Link the end of a metal cross beam to a plastic side plate, 20 mm thick, at the bow of an underwater vehicle. Two a vehicle, 24 a year.

Measure from the beam's centreline, aft positive, all at the beam's mid-height. The beam is 63.5 wide and 31.75 mm high. Its end has M8 threads at ±10 and two 6 mm dowels at ±25, standing 8 mm proud. The side plate's inner face is 19.05 mm beyond that end and must lie flat. It has three 8.4 mm holes, at 43, 148 and 253, for screws from outside; the plate goes on after the beam and the floor.

An arm on the beam brings 130 N m of twist about the beam's length, and 330 N downward. The plastic yields at about 25 MPa. The floor lies directly above, and sea water is all round.

Screwed straight to the plate at its own 20 mm pitch, the beam would load each screw with 130/0.02 = 6.5 kN, or 41 MPa on an 8 mm screw in 20 mm of plastic. That tears out. The load has to be spread lengthwise.

So I use a 300 mm length of 6061 flat bar, 19.05 × 31.75 mm, which fills the gap and matches the beam's height. Its outer screws are 210 mm apart. With the downward load's own moment, the front one sees (130 + 330 × 0.148)/0.21 + 110 = 960 N: 6 MPa in the plate.

Those three holes are tapped M8 through the full thickness, so nobody has to hold nuts under the floor. The two screws into the beam are countersunk, so the side plate lies flat.

Two dowels carry the twist into the shoe. Their holes are reamed together with the beam's, so both fit with hardly any play. The bar is sawn, drilled and hard anodised, with the dowel holes and threads plugged: a 50 µm coat would close the 6.03 mm dowel holes to 5.98. At assembly, threadlocker in the threads and waterproof grease packed into the dowel holes keep the sea off the bare metal.

The part in CadQuery (millimetres):

```python
"""Beam shoe. X points outboard and Y to the bow, both from the middle of the bar; Z runs over its height from one edge.
The beam's centreline is at y = 118.25, and its mid-height at z = 15.875. AFT, which is -X, points inboard here."""

import cadquery as cq

BEAM_T = 19.05
BOW_X, BOW_BEAM = 758, (63.5, 31.75)        # the beam: its centreline's place along the vehicle, toward the bow, as for the shoe's screws below; its width and height
SHOE_L, SHOE_SCREW_X = 300, (505, 610, 715)    # a shoe at each end of the bow beam leads the arm's moment into the side plate
CLEAR = {2: 2.4, 2.5: 2.9, 3: 3.4, 4: 4.5, 5: 5.5, 6: 6.6, 8: 9, 10: 11}
SINK = 0.3                                  # a countersunk head lies this far under the face

SHOE = (BEAM_T, SHOE_L, BOW_BEAM[1])
END_SCREW_X, END_DOWEL_X, SHOE_X = (-10, 10), (-25, 25), BOW_X + (BOW_BEAM[0] - SHOE_L) / 2

result = (
    cq.Workplane("XY")
    .box(*SHOE, centered=(True, True, False))
    .faces(">X")
    .workplane(origin=(0, 0, SHOE[2] / 2))
    .pushPoints([(BOW_X + x - SHOE_X, 0) for x in END_SCREW_X])
    .cskHole(CLEAR[8], round(2.24 * 8 + 2 * SINK, 2), 90)
    .pushPoints([(BOW_X + x - SHOE_X, 0) for x in END_DOWEL_X])
    .hole(6.03)
    .pushPoints([(x - SHOE_X, 0) for x in SHOE_SCREW_X])
    .hole(8)
)
```
